This is the body of an indoor robot car; it carries a deck with its underside 82 mm above the floor. From the floor under the car's middle (x forward), two servos have their outputs at x 9.5, z 40; their 40.4 × 20 cases, centred at x 19.6, reach out to y ±54.6 with their collars, and their ears (M4 holes 49.5 × 10) face outwards at y ±45.5 with ribs 2 high, while 80 mm wheels, 15 wide, start at y ±55.6. M3 fixings serve the deck (x −13 and 39, y ±41.5), a castor flange 20.5 up (x −66, y ±19), a battery holder (x −56, y ±22.2), a circuit board (x −12.4, y ±16.5) and front sensors 50 apart; a 50 mm bumper needs a straight front edge, the load is 0.5 kg plus a 50 N hand press, 20 mm must stay clear below, and 2,000 are needed yearly.

Floor, walls and deck seat can all come from one blank, so I laser-cut 1.5 mm 5052-H32, which folds well, and make four bends. No press tool is needed.

The servo cases reach down to z 30. A 2 mm gap and the sheet put the underside at 26.5, above the 20 asked.

The walls' outer faces are 100 apart. This leaves 3 mm between ear and wall, so spacers can clear the 2 mm ribs. Each servo window is 41.2 × 21 and runs on down through the bend: a closed lower edge would lie at z 29.5, exactly where the bend ends.

The 15 mm top flanges turn inwards, because outward ones would sit right on the tyres. The 170 mm round floor is cut away over 86 mm for each wheel, with reliefs at the bend ends. A notch 56 wide gives the bumper its straight edge, and 4 mm arc slots take further sensors.

The part in CadQuery (millimetres):

```python
"""Chassis. Lower plate, walls and top flanges, folded from one sheet. z = 0 on the plate's underside, 26.5 above the floor the car stands on."""

import math

import cadquery as cq

SHEET = 1.5
BEND_R = 1.5
PLATE_R = 85  # deck and lower plate
PLATE_Z = 26.5  # underside of the lower plate
DECK_Z = 82  # underside of the deck
WALL_Y = 50  # outer face of each wall
WALL_REAR, WALL_FRONT = -32.5, 50.5
FLANGE_W = 15  # top flange
RELIEF = 1.5  # width of the bend reliefs, and their reach past the bend
CORNER_R, WING_R = 2, 3.5  # corners of the flanges, and of the plate at the wheel bays
NOTCH_X, NOTCH_W, NOTCH_R = 75, 56, 0.8  # seat for a bumper or sensor bar
ARC_W = 4  # arc slots for sensors, each as (radius, first angle, last angle)
INNER_ARC_R, OUTER_ARC_R = 63.5, 77
SHARED_ARCS = [(INNER_ARC_R, -30, 30), (OUTER_ARC_R, 24, 38), (OUTER_ARC_R, -38, -24), (OUTER_ARC_R, 139, 162), (OUTER_ARC_R, 198, 221)]
TAIL_ARC = (OUTER_ARC_R, 170, 190)
WING_ARCS = [(OUTER_ARC_R, 119, 134), (OUTER_ARC_R, 226, 241)]
SENSOR_HOLES = [(x, y) for x in (50.5, 65.5) for y in (-25, 25)]
PORT_D, PORT_X, PORT_Y = 24, 31, 28.5  # round windows under the servos
M3_CLEAR, M4_CLEAR = 3.4, 4.5
CLINCH_HOLE = 4.2  # for self-clinching M3 nuts and standoffs
STUD_HOLE = 3
DECK_SCREWS = [(x, y) for x in (-13, 39) for y in (-41.5, 41.5)]
SERVO_MID = -10.1  # middle of the case
EAR_PITCH = (49.5, 10)
WINDOW, WINDOW_R = (41.2, 21), 0.8  # for a standard servo
TYRE_R = 40
AXLE_X, AXLE_Z = 9.5, TYRE_R
SERVO_X = AXLE_X - SERVO_MID
SERVO_SCREWS = [(SERVO_X + i * EAR_PITCH[0] / 2, AXLE_Z + k * EAR_PITCH[1] / 2) for i in (-1, 1) for k in (-1, 1)]
CASTOR_X, CASTOR_PITCH = -66, 38
CASTOR_STUDS = [(CASTOR_X, k * CASTOR_PITCH / 2) for k in (-1, 1)]
CELL_PITCH = 14.8
HOLDER_L = 58
HOLDER_X = HOLDER_L / 2 - PLATE_R
HOLDER_SCREW_Y = 1.5 * CELL_PITCH  # in the gaps between the cells
HOLDER_SCREWS = [(HOLDER_X, k * HOLDER_SCREW_Y) for k in (-1, 1)]
BOARD_X = -17.4
BOARD_HOLES = [(-16.5, -5), (16.5, -5)]
BOARD_SCREWS = [(BOARD_X - y, x) for x, y in BOARD_HOLES]
SIDES = (-1, 1)  # right, left


def polar(radius, angle, along=0):
    """Point at a radius and angle, moved along the tangent there."""
    a = math.radians(angle)
    return (radius * math.cos(a) - along * math.sin(a), radius * math.sin(a) + along * math.cos(a))


def arc_slots(arcs):
    slots = cq.Workplane("XY")
    for radius, first, last in arcs:
        near, far, middle = radius - ARC_W / 2, radius + ARC_W / 2, (first + last) / 2
        slots = (
            slots.moveTo(*polar(near, first))
            .threePointArc(polar(near, middle), polar(near, last))
            .threePointArc(polar(radius, last, ARC_W / 2), polar(far, last))
            .threePointArc(polar(far, middle), polar(far, first))
            .threePointArc(polar(radius, first, -ARC_W / 2), polar(near, first))
            .close()
        )
    return slots.extrude(SHEET)


def lower_plate():
    """The flat part of the chassis, up to where the walls begin to bend."""
    bend_y = WALL_Y - SHEET - BEND_R
    wheel_bays = (
        cq.Workplane("XY")
        .pushPoints([((WALL_REAR + WALL_FRONT) / 2, side * (bend_y + PLATE_R / 2)) for side in SIDES])
        .rect(WALL_FRONT - WALL_REAR + 2 * RELIEF, PLATE_R)
        .extrude(SHEET)
    )
    notch = cq.Workplane("XY", origin=(NOTCH_X, 0, 0)).box(PLATE_R, NOTCH_W, SHEET, centered=(False, True, False))
    # each servo window runs on through its bend
    windows = (
        cq.Workplane("XY")
        .pushPoints([(SERVO_X, side * bend_y) for side in SIDES])
        .rect(WINDOW[0], 2 * RELIEF)
        .extrude(SHEET)
        .edges("|Z")
        .fillet(1)
    )
    return (
        cq.Workplane("XY")
        .circle(PLATE_R)
        .extrude(SHEET)
        .cut(wheel_bays)
        .edges("|Z")
        .filter(lambda e: abs(e.Center().y) > WALL_Y)
        .fillet(WING_R)
        .cut(notch)
        .edges("|Z")
        .filter(lambda e: e.Center().x > NOTCH_X - 1)
        .fillet(NOTCH_R)
        .pushPoints([(x, side * bend_y) for x in (WALL_REAR - RELIEF / 2, WALL_FRONT + RELIEF / 2) for side in SIDES])
        .slot2D(2 * RELIEF, RELIEF, 90)
        .cutBlind(SHEET)
        .cut(windows)
        .cut(arc_slots(SHARED_ARCS + WING_ARCS + [TAIL_ARC]))
        .pushPoints([(PORT_X, side * PORT_Y) for side in SIDES])
        .circle(PORT_D / 2)
        .cutBlind(SHEET)
        .pushPoints(SENSOR_HOLES)
        .circle(M3_CLEAR / 2)
        .cutBlind(SHEET)
        .pushPoints(HOLDER_SCREWS + BOARD_SCREWS)
        .circle(CLINCH_HOLE / 2)
        .cutBlind(SHEET)
        .pushPoints(CASTOR_STUDS)
        .circle(STUD_HOLE / 2)
        .cutBlind(SHEET)
    )


height, inner, bend_y = DECK_Z - PLATE_Z, WALL_Y - SHEET, WALL_Y - SHEET - BEND_R
lip, window_top = WALL_Y - FLANGE_W, AXLE_Z - PLATE_Z + WINDOW[1] / 2
plate = lower_plate()

# both bends are concentric, about (bend_y, low) and (bend_y, high)
low, high = BEND_R + SHEET, height - BEND_R - SHEET
outer_mid, inner_mid = (BEND_R + SHEET) * math.sqrt(0.5), BEND_R * math.sqrt(0.5)
wall = (
    cq.Workplane("YZ", origin=(WALL_REAR, 0, 0))
    .moveTo(bend_y, 0)
    .threePointArc((bend_y + outer_mid, low - outer_mid), (WALL_Y, low))
    .lineTo(WALL_Y, high)
    .threePointArc((bend_y + outer_mid, high + outer_mid), (bend_y, height))
    .lineTo(lip, height)
    .lineTo(lip, height - SHEET)
    .lineTo(bend_y, height - SHEET)
    .threePointArc((bend_y + inner_mid, high + inner_mid), (inner, high))
    .lineTo(inner, low)
    .threePointArc((bend_y + inner_mid, low - inner_mid), (bend_y, SHEET))
    .close()
    .extrude(WALL_FRONT - WALL_REAR)
    .edges("|Z and <Y")
    .fillet(CORNER_R)
)
servo_window = (
    cq.Workplane("XY", origin=(SERVO_X, 0, 0))
    .box(WINDOW[0], WALL_Y, 2 * window_top, centered=(True, False, True))
    .edges("|Y")
    .fillet(WINDOW_R)
)
servo_holes = (
    cq.Workplane("XZ")
    .pushPoints([(x, z - PLATE_Z) for x, z in SERVO_SCREWS])
    .circle(M4_CLEAR / 2)
    .extrude(-WALL_Y)
)
deck_holes = (
    cq.Workplane("XY", origin=(0, 0, height))
    .pushPoints([(x, y) for x, y in DECK_SCREWS if y > 0])
    .circle(CLINCH_HOLE / 2)
    .extrude(-SHEET)
)
wall = wall.cut(servo_window).cut(servo_holes).cut(deck_holes)

chassis = plate.union(wall).union(wall.mirror("XZ"))

result = chassis
```
